Inside an oxygen-plasma chamber, three shelf levels are stacked between ceramic beads, and four of these posts hold each stack together from within the beads. Heights count from the top face of the earthed base plate, which is 8 mm thick, lies on the chamber floor and has an M6 thread right through for each post: the beads, with a bore of 8.6 mm, and the shelf parts between them reach up to 203 mm, and on them sit a 1.6 mm washer, two disc springs 1.2 mm high together and an M6 nut 5.2 mm high, which clamp with about 300 N. The stack may reach 185 °C, the post is tightened before the beads go on, and 600 are needed a year.

A post has to pass through 8.6 mm beads and keep them clamped, with about 300 N when cold and somewhat less when hot. I turn it from 316 stainless, which stands the plasma and the heat without a coating.

The shank is 8 mm, so the beads slide on with 0.3 mm all round. It ends at 199 mm, 4 mm below the top bead's face, so the washer bears on ceramic and never on the shoulder. The upper M6 end rises 13 mm from there to 212 mm, 1 mm past the nut. The lower one is 7.5 mm long and stays inside the 8 mm base, clear of the chamber floor.

A round shank offers no grip, so a 3 mm cross hole 15 mm up takes a bar for tightening. It leaves about 27 mm² of steel. The thread reliefs, 4.6 mm across, are weaker at 16.6 mm², and there the clamping force gives 300 / 16.6 = 18 MPa.

The model, in FreeCAD:

```python
"""Stack post."""

import math
import FreeCAD as App
import Part
from FreeCAD import Vector

X, Z = Vector(1, 0, 0), Vector(0, 0, 1)
PITCH = {3: 0.5, 4: 0.7, 5: 0.8, 6: 1, 8: 1.25}
AXIS_Z = 217
ROOM = 305
FLOOR_Z = AXIS_Z - ROOM / 2
SHELF_T = 3
STACK_BASE_T = 8
SPACER_H = 35
CAP_H = 10
POST_D = 8
POST_STUD, POST_TOP, POST_RELIEF, TOMMY_D, TOMMY_Z = 7.5, 13, 2, 3, 15
RAIL_H = 12
LOW_SHELF_Z = FLOOR_Z + STACK_BASE_T + SPACER_H
RAIL_Z = LOW_SHELF_Z + SHELF_T + 2 * SPACER_H
TOP_SHELF_Z = RAIL_Z + RAIL_H + 2 * SPACER_H
SPACER_ZS = (LOW_SHELF_Z - SPACER_H, RAIL_Z - 2 * SPACER_H, RAIL_Z - SPACER_H, RAIL_Z + RAIL_H, TOP_SHELF_Z - SPACER_H)
STACK_TOP = TOP_SHELF_Z + SHELF_T + CAP_H
POST_LONG = STACK_TOP - SPACER_ZS[0] - 4


def turned(profile):
    """A profile (r, z) revolved about the z axis."""
    points = [Vector(r, 0, z) for r, z in profile]
    section = Part.Face(Part.makePolygon(points + points[:1]))
    return section.revolve(Vector(0, 0, 0), Z, 360)


def stud_end(d, shoulder, length, relief):
    """The profile of a thread with its relief, from a shoulder to the axis; length is negative toward -z."""
    r, root, way = d / 2, d / 2 - 0.7 * PITCH[d], math.copysign(1, length)
    neck, tip = shoulder + way * relief, shoulder + length
    return [(root, shoulder), (root, neck), (r, neck), (r, tip - way * (r - root)), (root, tip), (0, tip)]


post = turned([*stud_end(6, 0, -POST_STUD, POST_RELIEF)[::-1], (POST_D / 2, 0), (POST_D / 2, POST_LONG), *stud_end(6, POST_LONG, POST_TOP, POST_RELIEF)])
post = post.cut(Part.makeCylinder(TOMMY_D / 2, POST_D + 2, Vector(-POST_D / 2 - 1, 0, TOMMY_Z), X))  # for the bar that tightens it

result = post
Part.show(result)
```
